- Carries a ring magnet in front of a motor's Hall switches, in time with the rotor.
- Datum: a shaft shoulder, 22 mm across, at z = 0. The shaft behind it is 17 mm, with a 5 x 5 mm key that stands 2 mm proud.
- Magnet: 44 x 30 x 4 mm, with six poles on its front face, which belongs at z = 0.
- The circuit board ends at z = -2.4. A plug header on it reaches z = 4, outside radius 23.6 mm.
- At z = 10 a tachometer's rotor bears on the part with a face 27 mm across. Its fixed stator also begins there, from radius 17 mm outward.
- One nut clamps the whole row along the shaft.
- 3,000 rpm, near 100 °C; 400 a year.

The part is a spacer 10 mm long that also holds a magnet, and it carries almost no torque. 6061 is enough, and it turns and broaches quickly.

The magnet slips over a 29.92 mm seat, 4 mm long, and is glued against a flange 44 mm across. Its front face is then level with the shaft's shoulder, 2.4 mm from the board. Being no wider than the magnet, the flange passes the plug header with 1.6 mm to spare.

The flange is 3 mm thick and ends at z = 7, so it stays 3 mm clear of the tachometer's stator. From there a 27 mm neck meets the rotor's face and passes on the nut's force.

A broached keyway fixes the angle, and the magnet's poles are set from it in a jig. It has 0.3 mm over the key and leaves 2.4 mm of wall in the neck, at the keyway's corners.

The model, in CadQuery:

```python
"""Hall hub."""

import cadquery as cq

FEEDBACK_X = 283
FIT = 0.04  # play of a small pilot, to each side
LEAD = 0.5  # lead-in chamfer
NOSE_R = 0.4  # root of a turned shoulder
TAIL_D = 17
TAIL_X = 287
TAIL_KEY = dict(w=5, h=5, length=56, depth=3, x=317, on=TAIL_D)
KEY_PLAY = 0.3  # over a key
CARRIER_L = 32
CARRIER_X = (FEEDBACK_X, FEEDBACK_X + CARRIER_L)
SENSOR_RIM_Z = 6
SENSOR_SEAT_Z = 20
SENSOR_X = [x + SENSOR_SEAT_Z - SENSOR_RIM_Z for x in CARRIER_X]
SPACER_D = 27
HALL_RING_D, HALL_RING_BORE, HALL_RING_T, HALL_FLANGE_T = 44, 30, 4, 3
PILOT_R = HALL_RING_BORE / 2 - FIT
PILOT_ROOT_R = 0.2


def keyway_top(key):
    return key["on"] / 2 - key["depth"] + key["h"] + KEY_PLAY


HALL_HUB_L = SENSOR_X[0] - TAIL_X

hub = (
    cq.Workplane("XZ")
    .moveTo(TAIL_D / 2 + LEAD, 0)
    # pilot in the hall ring
    .lineTo(PILOT_R - LEAD, 0)
    .lineTo(PILOT_R, LEAD)
    .lineTo(PILOT_R, HALL_RING_T - PILOT_ROOT_R)
    .tangentArcPoint((PILOT_ROOT_R, PILOT_ROOT_R))
    # flange
    .lineTo(HALL_RING_D / 2, HALL_RING_T)
    .lineTo(HALL_RING_D / 2, HALL_RING_T + HALL_FLANGE_T)
    .lineTo(SPACER_D / 2 + NOSE_R, HALL_RING_T + HALL_FLANGE_T)
    .tangentArcPoint((-NOSE_R, NOSE_R))
    # nose and bore
    .lineTo(SPACER_D / 2, HALL_HUB_L)
    .lineTo(TAIL_D / 2 + LEAD, HALL_HUB_L)
    .lineTo(TAIL_D / 2, HALL_HUB_L - LEAD)
    .lineTo(TAIL_D / 2, LEAD)
    .close()
    .revolve(360, (0, 0), (0, 1))
)

hub_keyway = cq.Workplane("XY").box(
    keyway_top(TAIL_KEY), TAIL_KEY["w"], HALL_HUB_L, centered=(False, True, False)
)

result = hub.cut(hub_keyway)
```
